A drive wheel turns on this fixed part, which also holds motor, brake and planet gears. z = 0 is the side plate's outer face, positive outward.

- Plate: seat at -0.5, bore 82, six M5 threads on a 98 circle, 5 mm dowel on it.
- Motor: face at -8, four M5 on a 70 circle, centred by a loose ring 58 x 3.8.
- Brake: 56 x 16, outer face at 12, three M3 on a 50 circle. Its leads leave sideways at 3.5 and return past the motor, 34 out.
- Input shaft 25, with a seal 32 x 4 from 14.
- Wheel seal: 65, from 9 to 17. Bearing: bore 60, from 18 to 28.
- Three 26 mm planets on 8 mm pins at radius 24, from 28.8 to 40.2, where an end plate with six M5 closes them in.
- Angles from x: a plate thread and a planet at 0°, the dowel at 30°, a motor thread at 45°, a brake thread at 60°. The brake's leads return on the x side, at y = -7.

Load: 2,400 N at z = 35, plus 1,440 N sideways at radius 75. Grease outside the input seal, dry inside. 1,000 a year.

Nearly every surface is round and must share one axis, so the part is turned from 42CrMo4, and seal track and bearing seat are ground.

A 110 mm flange, 8.5 mm thick, carries the wheel's load into the plate, with an 82 mm spigot to centre it. Its six screws are sunk from outside. The brake fills a 56 mm pocket from the motor's side. The wall left there, 65 on 56 mm, sees 2,400 x 27 + 1,440 x 75 = 173 N m, or 14 MPa.

The bearing seat is 0.02 mm under size, so the standing ring slides on. A run-out groove 2 mm wide and 0.3 mm deep parts the seat from its shoulder at z = 18, since no wheel can grind a sharp corner, and the ring clears a radius of only 0.3 mm there. Beyond the seat, three 28 mm pockets make room for the planets and leave three posts, with two M5 threads in each for the end plate. The pin holes are blind, 9.8 mm deep at full size, so no grease reaches the brake. They are milled true to the ground seat. They are 8 H7, and the pins are bonded in with retaining compound, since there is only 2 mm of wall under the bearing seat: pins pressed into 7.98 mm holes would bulge it by some 0.01 mm, which is all the play the ring has a side. A 6 mm slot leads the brake's wires out beside the motor.

CAD program (FreeCAD, mm):

```python
"""Spindle."""

import FreeCAD as App
import Part
from FreeCAD import Vector
from math import cos, radians, sin, tan

LEAD = 0.5  # lead-in chamfer
SLIP = 0.04  # play of a pilot or a running fit, off the shaft
TIGHT = 0.02  # play of the bearing's ring on its seat
FACING = 0.5  # taken off a seat after welding
DRILL_POINT = 0.5 / tan(radians(70))  # length of a 140 degree point, per mm of diameter
PITCH = {3: 0.5, 4: 0.7, 5: 0.8, 6: 1.0, 8: 1.25}
CLEAR = {3: 3.4, 4: 4.5, 5: 5.5, 6: 6.6}
MOTOR_PCD = 70
MOTOR_OUTLETS = ((-7, -36), (7, -102))  # mouths (across, along) of the power and feedback leads, which leave along the motor
OUTLET_X = 33.8
FLANGE_D, FLANGE_T = 110, 8
SPIGOT_D, SPIGOT_L, FLANGE_PCD, FLANGE_N, SPINDLE_BORE = 82, 8, 98, 6, 28
FLANGE_CBORE = (9, 5)
DOWEL_ANGLE = 30
DOWEL_HOLE = 5.1
SEAL_D = 65
INPUT_SEAL_OD, INPUT_SEAL_W, INPUT_SEAL_Z = 32, 4, 14
BRAKE_D = 56
BRAKE_PCD = 50
BRAKE_N = 3
BRAKE_SEAT = 12
PILOT_RING_D, PILOT_RING_L = 58, 3.8  # centres the motor in the mouth of the brake's pocket
LEAD_SLOT_W = 6
LEAD_SLOT_L = 16
LEAD_SLOT_H = 13
MAIN_D = 60
MAIN_W = 10
MAIN_Z = (18, 41)
RUNOUT_W, RUNOUT_H = 2, 0.3  # groove at the bearing seat's shoulder, for the grinding wheel
M2, SUN2, PLANET2, STAGE2_Z, STAGE2_W = 1, 24, 24, 29, 11  # second stage
PLANETS = 3
END_PLAY = 0.2
ORBIT2 = M2 * (SUN2 + PLANET2) / 2
NEEDLE2 = (8, 12, 10)
PIN2_Z = 19
CAGE_LOW, CAGE_TOP, POCKET_D = STAGE2_Z - END_PLAY, STAGE2_Z + STAGE2_W + END_PLAY, 28
POST_R, POST_SPREAD = 22.5, 13
POST_ANGLES = [360 / PLANETS * (k + 0.5) + s * POST_SPREAD for k in range(PLANETS) for s in (-1, 1)]
MOTOR_TAP = (5, 10.5, 12)
POST_TAP = (5, 11.5, 13)
BRAKE_TAP = (3, 7, 8.5)


def polar(r, angle):
    return r * cos(radians(angle)), r * sin(radians(angle))


def outline(profile):
    """Corners, in the XZ plane, of a turned profile given as (diameter, z) or (diameter, z, chamfer)."""
    corners, points = [Vector(p[0] / 2, 0, p[1]) for p in profile], []
    for k, p in enumerate(profile):
        ways = [(corners[(k + s) % len(corners)] - corners[k]).normalize() * p[2] for s in (-1, 1)] if len(p) > 2 else [Vector()]
        points += [corners[k] + w for w in ways]
    return points


def turned(profile):
    """A turned piece, its half section revolved about z."""
    points = outline(profile)
    section = Part.Face(Part.makePolygon(points + points[:1]))
    return section.revolve(Vector(0, 0, 0), Vector(0, 0, 1), 360)


def blind(size, depth, drilled, core=None):
    """A blind tapped (or reamed, from its core size) hole that runs down from z = 0, with the drill's point."""
    core = core or size - PITCH[size]
    return turned([(0, 0), (size, 0), (size, -depth), (core, -depth), (core, -drilled), (0, -drilled - DRILL_POINT * core)])


def circle_of(diameter, count, start=0):
    return [polar(diameter / 2, start + 360 * k / count) for k in range(count)]


MOTOR_HOLES, BRAKE_HOLES = circle_of(MOTOR_PCD, 4, 45), circle_of(BRAKE_PCD, BRAKE_N, 60)
FLANGE_HOLES, DOWEL_AT = circle_of(FLANGE_PCD, FLANGE_N), polar(FLANGE_PCD / 2, DOWEL_ANGLE)
POST_HOLES = [polar(POST_R, a) for a in POST_ANGLES]
PIN2_HOLES = circle_of(2 * ORBIT2, PLANETS)
PILOT_FLOOR = PILOT_RING_L + END_PLAY - SPIGOT_L
MAIN_SEAT_D = MAIN_D - TIGHT
RUNOUT_D = MAIN_SEAT_D - 2 * RUNOUT_H
CAGE_D = MAIN_D - LEAD
SPINDLE = [(PILOT_RING_D, -SPIGOT_L, LEAD), (SPIGOT_D - SLIP, -SPIGOT_L, LEAD), (SPIGOT_D - SLIP, -FACING), (FLANGE_D, -FACING, LEAD), (FLANGE_D, FLANGE_T, LEAD), (SEAL_D, FLANGE_T),
           (SEAL_D, MAIN_Z[0], 0.8), (RUNOUT_D, MAIN_Z[0]), (RUNOUT_D, MAIN_Z[0] + RUNOUT_W), (MAIN_SEAT_D, MAIN_Z[0] + RUNOUT_W), (MAIN_SEAT_D, MAIN_Z[0] + MAIN_W), (CAGE_D, CAGE_LOW), (CAGE_D, CAGE_TOP, LEAD), (SPINDLE_BORE, CAGE_TOP),
           (SPINDLE_BORE, INPUT_SEAL_Z + INPUT_SEAL_W), (INPUT_SEAL_OD, INPUT_SEAL_Z + INPUT_SEAL_W), (INPUT_SEAL_OD, INPUT_SEAL_Z - LEAD), (INPUT_SEAL_OD + 1, BRAKE_SEAT),
           (BRAKE_D, BRAKE_SEAT), (BRAKE_D, PILOT_FLOOR, 0.3), (PILOT_RING_D, PILOT_FLOOR)]
BRAKE_LEAD_Y = MOTOR_OUTLETS[0][0]
LEAD_SLOT_AT = (OUTLET_X - (LEAD_SLOT_L - LEAD_SLOT_W) / 2, BRAKE_LEAD_Y)
PIN2_HOLE = (NEEDLE2[0], CAGE_LOW - PIN2_Z, CAGE_LOW - PIN2_Z + 1, 7.5)  # H7; the pins are bonded, since a press fit would bulge the bearing seat


def lead_slot():
    x, y = LEAD_SLOT_AT
    z, r, half = -SPIGOT_L, LEAD_SLOT_W / 2, (LEAD_SLOT_L - LEAD_SLOT_W) / 2
    a, b = Vector(x - half, y - r, z), Vector(x + half, y - r, z)
    c, d = Vector(x + half, y + r, z), Vector(x - half, y + r, z)
    wire = Part.Wire([
        Part.LineSegment(a, b).toShape(),
        Part.Arc(b, Vector(x + half + r, y, z), c).toShape(),
        Part.LineSegment(c, d).toShape(),
        Part.Arc(d, Vector(x - half - r, y, z), a).toShape(),
    ])
    return Part.Face(wire).extrude(Vector(0, 0, LEAD_SLOT_H))


upward = App.Rotation(Vector(1, 0, 0), 180)
spindle = turned(SPINDLE)
cuts = []
for x, y in PIN2_HOLES:  # planet pockets leave three posts
    cuts.append(Part.makeCylinder(POCKET_D / 2, CAGE_TOP, Vector(x, y, CAGE_LOW)))
    cuts.append(blind(*PIN2_HOLE).translated(Vector(x, y, CAGE_LOW)))
for x, y in POST_HOLES:
    cuts.append(blind(*POST_TAP).translated(Vector(x, y, CAGE_TOP)))
for x, y in MOTOR_HOLES:
    hole = blind(*MOTOR_TAP)
    hole.Placement = App.Placement(Vector(x, y, -SPIGOT_L), upward)
    cuts.append(hole)
for x, y in FLANGE_HOLES:
    cuts.append(Part.makeCylinder(CLEAR[5] / 2, SPIGOT_L + FLANGE_T, Vector(x, y, -SPIGOT_L)))
    cuts.append(Part.makeCylinder(FLANGE_CBORE[0] / 2, FLANGE_CBORE[1], Vector(x, y, FLANGE_T - FLANGE_CBORE[1])))
cuts.append(Part.makeCylinder(DOWEL_HOLE / 2, SPIGOT_L + FLANGE_T, Vector(DOWEL_AT[0], DOWEL_AT[1], -SPIGOT_L)))
for x, y in BRAKE_HOLES:
    hole = blind(*BRAKE_TAP)
    hole.Placement = App.Placement(Vector(x, y, BRAKE_SEAT), upward)
    cuts.append(hole)
cuts.append(lead_slot())

for tool in cuts:
    spindle = spindle.cut(tool)

result = spindle.removeSplitter()
Part.show(result)
```
